This chassis parts a resistor's hot duct, behind, from a wiring room in front, and carries all electric parts. Datum: centre of its rear face; x across, y toward the top, z forward. Sizes in mm.

- Body: 93 wide inside; M4 side screws at y ±82, z 15.
- End plates: inner faces at y ±121; side flanges reach in to y ±104.5.
- Cable bush in the lower plate: flange 35.5 across, centre z 16.5, standing 2.2 inward.
- M4 screws from behind, for a 0.4 kg resistor: (±10, ±88.5).
- M4 screws from the front: terminal base (0, -1), (0, -29); clips (-30.5, -50), (-30.5, 19), (-30.5, 50), (2, 112.5); earth (33, -91).
- Relay standoffs, self-clinching, 7.1 holes: (-23, 66), (33, 66).
- Lead grommets, 14 holes: (-30, ±90).
- Installer's cables need a tie point near (1, -80).
- Close the duct as far as possible. About 75 °C.
- 2,000 a year.

Earth bonding and warmth favour galvanised DX51D, which needs no paint and so no masking. The sheet is 1.5 mm, turret punched and bent into a shallow U, because the same tools make its many collars.

The floor is 240 mm long and ends 1 mm from each end plate, to shut the duct. The 21 mm side flanges are only 207 mm long, so they stop 1 mm short of the end plates' own flanges; between those the floor runs on, 86.4 mm wide. A notch 22 mm wide and 2.5 mm deep clears the bush's inner lip.

Each M4 thread runs through sheet and a 1.5 mm collar, 4.3 pitches in all. The collars point away from the screw heads: forward for the resistor, back for base, clips and earth. Parts therefore seat on flat sheet.

A strap 20 mm long and 4 mm wide is lanced up at the tie point, with 2 mm clear beneath for a cable tie. It runs along the cables, so they lie off its cut edges.

CAD program (CadQuery, mm):

```python
"""Shelf."""

import math

import cadquery as cq

T = 1.5  # one gauge for case, shelf and brackets
BEND_R = 1.5
CORNER = BEND_R + T
M4 = 4
COLLAR_H = 1.5  # extruded and tapped M4: four pitches, all that this gauge gives
WIDTH = 96
LENGTH = 245
BODY_PLAY = 0.6
INSIDE = WIDTH - 2 * T - BODY_PLAY  # over the flanges of end plates and shelf
SEAM_Z = 91
SEAM_GAP = 1
SHELF_SCREW_Y = 82
HIGH_SCREW_Z = 85
SHELF_SCREWS = [(s * SHELF_SCREW_Y, HIGH_SCREW_Z) for s in (-1, 1)]
PLATE_W = INSIDE - 2 * CORNER
SIDE_FLANGE = 18
SHELF_Z, SHELF_L, SHELF_FLANGE_L = 70, LENGTH - 2 * (T + SEAM_GAP), LENGTH - 2 * (SIDE_FLANGE + SEAM_GAP)
BUSH_NOTCH_W, BUSH_NOTCH_DEPTH = 22, 2.5
SHELF_H = SEAM_Z - SHELF_Z
EARTH_SCREW = (33, -91)  # for the M4 ring lug of the earth wire alone
GROMMETS = [(-30, s * 90) for s in (-1, 1)]  # beyond the resistor's ends
GROMMET_HOLE = 14
CORE_L = 140
CAP_T = 6
MICA_T = 0.5
BRACKET_Y = CORE_L / 2 + CAP_T + MICA_T
BRACKET_PITCH = 20
BRACKET_OUT = 12
BRACKET_SCREWS = [(sx * BRACKET_PITCH / 2, sy * (BRACKET_Y + BRACKET_OUT)) for sy in (-1, 1) for sx in (-1, 1)]
BLOCK_Y = -15  # out of reach of the 80 mm test finger of IEC 60529 through the bush
BLOCK_FIXING = 28
BLOCK_SCREWS = [(0, BLOCK_Y + s * BLOCK_FIXING / 2) for s in (-1, 1)]
RELAY_X = 5
RELAY_Y = 66
STANDOFF_D = 7.1
RELAY_FIXING = 56
RELAY_SCREWS = [(RELAY_X + s * RELAY_FIXING / 2, RELAY_Y) for s in (-1, 1)]
CLIP_REACH = 9.5
GUTTER_X = -40  # between the terminal block and the shelf's flange
GUTTER_CLIP_YS, END_CLIP_AT = (-50, 19, 50), (2, 103)  # each screw has room for a driver
CLIP_SCREWS = [*[(GUTTER_X + CLIP_REACH, y) for y in GUTTER_CLIP_YS], (END_CLIP_AT[0], END_CLIP_AT[1] + CLIP_REACH)]
BRIDGE_AT = (1, -80)  # behind the bush: it takes the pull of the installer's wires
BRIDGE_L, BRIDGE_W, BRIDGE_H = 20, 4, 3.5  # 2 mm clear for the tie
ON = (True, True, False)


def channel(width, length, height):
    """A U of these outside sizes, its back on the XY plane."""
    outer = cq.Workplane("XY").box(width, length, height, centered=ON).edges("|Y and <Z").fillet(CORNER)
    inner = (
        cq.Workplane("XY", origin=(0, 0, T))
        .box(width - 2 * T, length, height, centered=ON)
        .edges("|Y and <Z")
        .fillet(BEND_R)
    )
    return outer.cut(inner)


def tapped_collars(body, face, places, side=1, sheet=T, height=COLLAR_H):
    """Collars that rise from the sheet's face at each place, tapped M4.

    They rise along the face's normal, or against it if side is -1.
    """
    collars = face.pushPoints(places).circle((M4 + sheet) / 2).extrude(side * height)
    threads = (
        face.workplane(offset=-side * sheet)
        .pushPoints(places)
        .circle(M4 / 2)
        .extrude(side * (sheet + height))
    )
    return body.union(collars).cut(threads)


def tie_bridge(body, place):
    """A strap lanced up from the sheet's face. The wires lie along it, off its cut edges."""
    end = BRIDGE_L / 2 + T
    top, foot = BRIDGE_L / 2 - BRIDGE_H, BRIDGE_L / 2
    mitre = T / 2 * math.tan(math.radians(45 / 2))
    half = [
        (top - mitre, BRIDGE_H - T),
        (foot - mitre, -T),
        (end, -T),
        (end, 0),
        (foot + mitre, 0),
        (top + mitre, BRIDGE_H),
    ]

    def bends(*heights):
        return lambda e: abs(e.Center().y) < end - T / 2 and round(e.Center().z, 3) in heights

    strap = (
        cq.Workplane("YZ")
        .polyline([*half, *[(-y, z) for y, z in reversed(half)]])
        .close()
        .extrude(BRIDGE_W / 2, both=True)
    )
    strap = strap.edges("|X").filter(bends(-T, BRIDGE_H)).fillet(BEND_R + T)
    strap = strap.edges("|X").filter(bends(0, BRIDGE_H - T)).fillet(BEND_R)
    slot = cq.Workplane("XY", origin=(0, 0, -T)).box(BRIDGE_W, 2 * end, T, centered=ON)
    return body.cut(slot.translate(place)).union(strap.translate(place))


plate = (
    cq.Workplane("XY")
    .box(PLATE_W, SHELF_L, T, centered=ON)
    .cut(cq.Workplane("XY", origin=(0, -SHELF_L / 2, 0)).box(BUSH_NOTCH_W, 2 * BUSH_NOTCH_DEPTH, T, centered=ON))
)
shelf = channel(INSIDE, SHELF_FLANGE_L, SHELF_H).union(plate)
shelf = shelf.cut(cq.Workplane("XY").pushPoints(GROMMETS).circle(GROMMET_HOLE / 2).extrude(T))
# for self-clinching M4 standoffs
shelf = shelf.cut(cq.Workplane("XY").pushPoints(RELAY_SCREWS).circle(STANDOFF_D / 2).extrude(T))
shelf = tapped_collars(shelf, cq.Workplane("XY", origin=(0, 0, T)), BRACKET_SCREWS)
shelf = tapped_collars(shelf, cq.Workplane("XY"), [*BLOCK_SCREWS, *CLIP_SCREWS, EARTH_SCREW], side=-1)
for s in (-1, 1):
    flange = cq.Workplane("YZ", origin=(s * (INSIDE / 2 - T), 0, -SHELF_Z))
    shelf = tapped_collars(shelf, flange, SHELF_SCREWS, side=-s)
shelf = tie_bridge(shelf, (*BRIDGE_AT, T))

result = shelf
```
